An ultrasonic mist disc, 16 mm across and 0.8 mm thick, has to be held watertight and yet free to vibrate. It sits in a round socket on a water tank, 20 mm bore and 11.8 mm deep. Distances are from the socket's floor.

The disc's centre lies on the socket's axis at 5.9 mm, and the disc leans 30 degrees, always the same way. A 7 mm wick comes through the floor and touches its back; the mist leaves in front. The socket's wall has a notch at its mouth, 3.6 mm wide and 3.2 mm deep, on the right as you look in with the disc facing down. Opposite is a 2.4 mm slot, 4 mm deep, for the disc's two wires. A panel presses on the mouth at 11.8 mm with two arcs of a ring, 20 mm outside and 16.6 inside. The whole thing has to come out of the socket for removing limescale. 100,000 a year.

Sealing, soft support and being pulled out again all point to silicone, compression moulded.

It is a sleeve as long as the socket, 20.6 mm outside, so the bore squeezes it by 0.3 mm all round. The first millimetre is tapered, to get it started. The panel's two arcs bear on the 2 mm wall at its open end.

Across the sleeve runs a 3.6 mm thick wall at 30 degrees, with a groove for the disc in its middle. An 11 mm hole through it leaves room for wick and mist, while the lips still cover the disc's edge by 1.4 mm or more. The disc is held only at this soft edge and can vibrate. The mould parts in the slanting groove, and the lips strip off it.

A key, 3.6 mm wide and 3 mm deep, fits the socket's notch, so the disc can't go back leaning the wrong way. A 2.4 mm slot opposite lets the wires out. It starts level with the disc's front in the middle of the slot. As the disc slants, one side of the slot bares part of its rim, but stays 0.17 mm in front of its back face, so the rear lip is whole and the wires leave on the dry side.

The part in FreeCAD (millimetres):

```python
"""Atomiser seal."""

import math
import FreeCAD as App
import Part
from FreeCAD import Vector

SPRAY_TILT = 30
SOCKET_D = 23.4
SOCKET_BORE = 20
SOCKET_H = 11.8
ATOMISER_D = 16
ATOMISER_T = 0.8
DISC_SEAL_BORE = 16.6
DISC_SEAL_LIP = 11
DISC_SEAL_T = 3.6
SEAL_SQUEEZE = 0.3
WIRE_SLOT = 2.4
SEAL_KEY_W, SEAL_KEY_H = 3.6, 3  # clocks the slanting disc in its socket


def block(x0, x1, y0, y1, z0, z1, draft=0):
    """A rectangle at z0, pulled to z1 and thinning by the draft as it goes."""
    inset = abs(z1 - z0) * math.tan(math.radians(draft))
    wires = []
    for z, i in ((z0, 0), (z1, inset)):
        corners = [(x0 + i, y0 + i), (x1 - i, y0 + i), (x1 - i, y1 - i), (x0 + i, y1 - i)]
        wires.append(Part.makePolygon([Vector(x, y, z) for x, y in corners + corners[:1]]))
    return Part.makeLoft(wires, True, True)


def turned(points):
    """Revolves a half section of (radius, z) about the upright through the origin."""
    section = Part.Face(Part.makePolygon([Vector(x, 0, z) for x, z in points + points[:1]]))
    return section.revolve(Vector(0, 0, 0), Vector(0, 0, 1), 360)


DISC = App.Placement(Vector(0, 0, SOCKET_H / 2), App.Rotation(Vector(1, 0, 0), SPRAY_TILT))  # the atomiser's middle plane in its seal; the disc faces down, toward -Y


def make_atomiser_seal():
    """A sleeve that is squeezed in the tank's socket, with a slanting wall in whose groove the disc sits."""
    r, bore = SOCKET_BORE / 2 + SEAL_SQUEEZE, DISC_SEAL_BORE / 2
    wall = Part.makeBox(2 * SOCKET_D, 2 * SOCKET_D, DISC_SEAL_T, Vector(-SOCKET_D, -SOCKET_D, -DISC_SEAL_T / 2))
    wall = wall.transformed(DISC.toMatrix())
    wall = wall.common(Part.makeCylinder((SOCKET_BORE - 1.4) / 2, SOCKET_H))
    sleeve = turned([(bore, 0), (r - 0.6, 0), (r, 1), (r, SOCKET_H), (bore, SOCKET_H)])
    key = block(r - 1, SOCKET_D / 2, -SEAL_KEY_W / 2, SEAL_KEY_W / 2, SOCKET_H, SOCKET_H - SEAL_KEY_H, 3)
    seal = sleeve.fuse(wall).removeSplitter().fuse(key).removeSplitter()

    seal = seal.cut(Part.makeCylinder(DISC_SEAL_LIP / 2, SOCKET_H))
    groove = Part.makeCylinder(ATOMISER_D / 2, ATOMISER_T, Vector(0, 0, -ATOMISER_T / 2))
    seal = seal.cut(groove.transformed(DISC.toMatrix()))
    slot = block(-r - 1, 0, -WIRE_SLOT / 2, WIRE_SLOT / 2, (SOCKET_H + ATOMISER_T) / 2, SOCKET_H)  # the wires leave on the dry side
    return seal.cut(slot).removeSplitter()


result = make_atomiser_seal()
Part.show(result)
```
